On top of a quadcopter's battery deck, a pad must keep a strapped 150 g pack from slipping under 9 N and hold it off the deck's screw heads, which are 3.8 mm across and 2 mm high. With the frame's centre as datum, x right and y forward, the heads stand at (±11.5, 24.5) and (±11.5, -59.5), and the deck is 29 mm wide at the tail, 40 mm at y = -16 and about 31 mm at y = 2. Strap and lead need the deck's openings left free: one in the middle within x = ±5 from y = -17 to -38, and on each side x = 3.4 to 10.1 from y = 6 to 21, x = 3.6 to 13.9 from y = -22 to 6, and x = 3.3 to 9.9 from y = -53 to -32. Yearly need: 5,000.

Grip calls for rubber. EPDM stands up to sun and air, and at this volume one press mould is worthwhile: it forms outline, openings and tread in one shot and leaves a flat back for adhesive film.

The thickness follows from the screw heads. At 3 mm, with grooves 0.5 mm deep, even the groove floors lie 0.5 mm above the 2 mm heads, so the pack never rides on steel. Two sets of vee grooves cross at right angles, 1.75 mm apart, and leave a diamond tread that grips both lengthwise and sideways.

The pad is about 88 mm long and follows the deck's flanks. Its ends are cut back round the four heads, at least 0.8 mm clear. Its openings stand back 0.25 mm from the deck's, so a pad stuck on slightly askew doesn't overhang them.

CAD program (CadQuery, mm):

```python
"""Battery pad."""

import math

import cadquery as cq

PAD_T = 3  # even the tread's floor lies above the screw heads, so that the battery doesn't ride on them
BODY_HALF_W = 14.3
TOP_FLANK = [(17.9, 14.3, 6), (15.4, 2, 30), (16.4, -8, 20), (20.3, -16.4, 4), (BODY_HALF_W, -29.6, 20)]
SHOULDER_WINDOW = [(3.4, 20.6, 1), (10.1, 15.2, 2), (5.7, 5.9, 1), (3.4, 5.9, 1)]
WAIST_WINDOW = [(10.1, 6.2, 1.2), (10.5, -8.5, 20), (13.9, -16.8, 2), (10.6, -22.5, 1), (3.6, -12.6, 6), (3.6, -1, 5)]
SHIELD_WINDOW = [(0, -17.2, 4), (4.9, -20.8, 3), (3.6, -28.6, 20), (0, -37.8, 1.6)]
TAIL_WINDOW = [(9.5, -32.3, 1.1), (9.9, -52.4, 1.8), (6.6, -52.6, 1.8), (3.3, -47.6, 5), (4.2, -39.5, 6)]
PAD_MARGIN = 0.25  # its windows stand back from those of the top plate
PAD_NOSE = [(0, 27.9, 12), (4.5, 26.5, 4), (10.5, 21.3, 4), (15, 21.3, 3)]
PAD_TAIL = [(BODY_HALF_W, -56.8, 1), (9.4, -56.8, 2), (7.6, -60.4, 1), (4.6, -59.5, 1), (0, -54.1, 4.5)]
TREAD_PITCH, TREAD_DEPTH, TREAD_ANGLE, TREAD_REACH = 1.75, 0.5, 45, 55


def across(points):
    """The same points on the other side of the centre line."""
    return [(-x, *rest) for x, *rest in points]


def symmetric(half):
    return half + across([corner for corner in reversed(half) if corner[0]])


def rounded(corners):
    """The closed outline, each corner rounded to its radius."""
    outline = cq.Workplane("XY")
    neighbours = zip(corners[-1:] + corners[:-1], corners, corners[1:] + corners[:1])
    for i, (before, (x, y, radius), after) in enumerate(neighbours):
        corner = cq.Vector(x, y)
        back = (cq.Vector(*before[:2]) - corner).normalized()
        ahead = (cq.Vector(*after[:2]) - corner).normalized()
        half_angle = back.getAngle(ahead) / 2
        setback = radius / math.tan(half_angle)
        start = corner + back * setback
        middle = corner + (back + ahead).normalized() * (radius / math.sin(half_angle) - radius)
        end = corner + ahead * setback
        outline = outline.lineTo(start.x, start.y) if i else outline.moveTo(start.x, start.y)
        outline = outline.threePointArc((middle.x, middle.y), (end.x, end.y))
    return outline.close()


def strap_windows():
    """The seven windows that the top plate and the pad share."""
    sides = [SHOULDER_WINDOW, WAIST_WINDOW, TAIL_WINDOW]
    return [rounded(corners) for corners in (symmetric(SHIELD_WINDOW), *sides, *map(across, sides))]


grooves = 2 * round(TREAD_REACH / TREAD_PITCH)
pad = rounded(symmetric(PAD_NOSE + TOP_FLANK + PAD_TAIL)).extrude(PAD_T)
for window in strap_windows():
    pad = pad.cut(window.offset2D(PAD_MARGIN).extrude(PAD_T))

tread = (
    cq.Workplane("XZ", origin=(0, 0, PAD_T))
    .rarray(TREAD_PITCH, 1, grooves, 1)
    .polygon(4, 2 * TREAD_DEPTH)
    .extrude(TREAD_REACH, both=True)
)
for slant in (TREAD_ANGLE, -TREAD_ANGLE):  # two sets of vee grooves leave the diamond tread
    pad = pad.cut(tread.rotate((0, 0, 0), (0, 0, 1), slant))

result = pad
```
